A rotating compacting tool has a hub above and a wear sole below, and the space between them must be closed against mortar.

Both carry a spigot of 87.8 mm diameter on one axis. Their shoulders face each other 49 mm apart when the tool is assembled, and this piece sets that distance. The sole's rim is 92 mm in diameter; nothing should stand out beyond it. Three M5 screws inside pull hub and sole together with about 12 kN in all. The tool turns at 500 rpm in semi-dry mortar, which scours its side. When the sole is changed the piece should lift off by hand. One per robot, 200 a year.

The piece is a tube loaded end to end, with sand and wet cement on its outside. Stainless 304 resists the alkaline slurry. Tube of 92 mm isn't a stock size, since the usual ones are 88.9 and 101.6 mm, so the piece is turned from hollow bar of 100 x 80 mm.

The outside is 92 mm, flush with the sole, so mortar finds no edge to catch. The bore is 88 mm, 0.2 larger than the spigots. That centres the sleeve and still lets it slide off by hand. The wall is then 2 mm, with a ring section of 565 mm², and the 12 kN clamp loads it with about 21 MPa, and twice that at the chamfered ends.

The length is 49 mm. The ends have to be parallel, since they set the sole square to the hub. The outside, the bore and one end are turned in one setting, and the piece is parted off. It then goes on a mandrel, with the finished end against its shoulder, and the other end is faced to length. Chamfers of 0.5 mm lead it over the spigots.

The model, in build123d:

```python
"""Tool sleeve."""

import math
from typing import NamedTuple
from build123d import *

LEAD_IN = 0.5
TOOL_TOP = 139
TOOL_LOW = 67
TOOL_D = 92
BAND = 17


def outline(*corners):
    """A face through corners (u, v) or (u, v, radius)."""
    face = Face(Wire.make_polygon([c[:2] for c in corners]))
    for u, v, radius in (c for c in corners if len(c) == 3):
        face = face.fillet_2d(radius, [min(face.vertices(), key=lambda p: math.hypot(p.X - u, p.Y - v))])
    return face


class Round(NamedTuple):
    """A turned piece along z from 0: steps (diameter, length) outside and inside, grooves (diameter, z, width), the chamfer at z = 0, and cones {(outer step, end): (rise, run)} that lead a seal's lip on."""
    outside: list
    inside: list = []
    grooves: list = []
    nose: float = LEAD_IN
    cones: dict = {}

    @property
    def length(self):
        return sum(step[1] for step in self.outside)

    def side(self, inner=False):
        """The outer or inner profile as (radius, z), with its edges chamfered."""
        steps, way, points, z = self.inside if inner else self.outside, -1 if inner else 1, [], 0
        for k, (d, length) in enumerate(steps):
            for end, other in ((0, k - 1), (1, k + 1)):
                free = not 0 <= other < len(steps) or way * (d - steps[other][0]) >= 2.5
                c = free * (self.nose if (k, end, inner) == (0, 0, False) else LEAD_IN)
                rise, run = (c, c) if inner else self.cones.get((k, end), (c, c))
                edge = [(d / 2 - way * rise, z + end * length), (d / 2, z + end * length + (-run if end else run))][not rise:]
                points += edge[::-1] if end else edge
            z += length
        return points


def turned(shape):
    """Revolves a Round in the part being built."""
    with BuildSketch(Plane.XZ, mode=Mode.PRIVATE) as section:
        add(outline(*shape.side(), *(shape.side(True)[::-1] or [(0, shape.length), (0, 0)])))
        for d, z, width in shape.grooves:
            with Locations((d / 2, z)):
                Rectangle(d, width, align=Align.MIN, mode=Mode.SUBTRACT)
    revolve(section.sketch, Axis.Z)


SOLE_RIM, TOOL_SLEEVE_T = 6, 2
TOOL_SLEEVE_L = TOOL_TOP - BAND - TOOL_LOW - SOLE_RIM
TOOL_SLEEVE = Round([(TOOL_D, TOOL_SLEEVE_L)], [(TOOL_D - 2 * TOOL_SLEEVE_T, TOOL_SLEEVE_L)])  # held between the rear tool's hub and its sole
shape = TOOL_SLEEVE

with BuildPart() as piece:
    turned(shape)

result = piece.part
```
